Heat sink for a light panel, 16,000 a year. It cools half of two LED boards lying side by side, 75 W in all, and stiffens the panel's thin face behind them.

Datum: the middle of its flat side; z points away from the boards.
- The boards reach x ±230 and, with a 0.5 mm pad, cover y ±54.
- M3 screws go through it into pillars at x ±39.75, ±119.25 and ±198.75, y 40.25.
- M3 screws from the boards' side, 6 long, pull the 0.8 mm boards onto it at x ±53, ±106 and ±185.5, y -27.25.
- Two 120 mm fans, centred at x ±125, blow on it from z 27.7. They reach up to y -1.
- Above y 10, other parts start at z 4, except those that sit flat on the sink at its pillar holes: a thermostat, 16 x 10, from x 116 to 132 at y 40.25, and on most sinks two brass pillars, 5.5 across flats, at x ±198.75, whose M3 studs replace the screws there.

Rooms reach 30 °C, and the sink should stay below 60.

The section is the same from end to end, so it's an extrusion in 6063 aluminium, sawn to 460 mm, then drilled and tapped. It is 108 wide.

Only the part below the fans has height to spare. Seven fins stand there, 23 high and 1.5 thick, and end 2.7 mm short of the fans, so little air slips past. Gaps of 6 mm keep the die's tongues sturdy. The rest is a flat 2 mm base, which fits under the neighbours.

The fins have 7 x 2 x 23 x 460 = 0.148 m². At 20 K above the air, 75 W needs 25 W/m²K, reasonable under a fan but still to be measured.

Two millimetres is little thread for the boards' screws. Between two fins the base thickens to 4.5, where six M3 holes are tapped; past board and pad, the screws fill that thread. The pillar screws get plain 3.6 mm holes.

CAD program (CadQuery, mm):

```python
"""Heat sink."""

import cadquery as cq

M3_CLEAR = 3.6
COLUMN_PITCH = 26.5
ROW_PITCH = 22.5
MODULE_X = 4.5 * COLUMN_PITCH
MODULE_H = 230
GRID = {(c, r): ((c - 4) * COLUMN_PITCH, (4.5 - r) * ROW_PITCH) for r in range(10) for c in range(9)}
POSTS = [GRID[c, r] for r in (0, 9) for c in (1, 4, 7)]
CLAMP_Y = 1.5 * ROW_PITCH
CLAMPS = [(c * COLUMN_PITCH, s * CLAMP_Y) for s in (1, -1) for c in (-2.5, 0.5, 2.5)]  # screws that press a board's middle on its sinks
SINK_L, SINK_W, SINK_BASE, SINK_LAND = 460, 108, 2, 4.5  # two behind each pair of boards, with the boards' plugs between them; the land takes threads
FIN_T, FIN_H, FIN_PITCH, FIN_COUNT = 1.5, 23, 7.5, 7  # the fins end just short of the fans, so little air slips past
SINK_Y = (MODULE_H - SINK_W) / 2


def sink_holes(places):
    """Where these holes of both boards fall on a sink."""
    return [(s * (MODULE_X - x), y - SINK_Y) for s in (-1, 1) for x, y in places if y > 0]


def sink_section():
    land_y = CLAMP_Y - SINK_Y
    fins = [(land_y + (k - 2.5) * FIN_PITCH, SINK_BASE + FIN_H / 2) for k in range(FIN_COUNT)]
    return (
        cq.Sketch()
        .push([(0, SINK_BASE / 2)])
        .rect(SINK_W, SINK_BASE)
        .reset()
        .push([(land_y, SINK_LAND / 2)])
        .rect(FIN_PITCH, SINK_LAND)
        .reset()
        .push(fins)
        .rect(FIN_T, FIN_H)
        .reset()
        .clean()
    )


sink = cq.Workplane("YZ", origin=(-SINK_L / 2, 0, 0)).placeSketch(sink_section()).extrude(SINK_L)
for d, places in ((M3_CLEAR, POSTS), (3, CLAMPS)):
    holes = cq.Workplane("XY").pushPoints(sink_holes(places)).circle(d / 2).extrude(SINK_BASE + FIN_H)
    sink = sink.cut(holes)

result = sink
```
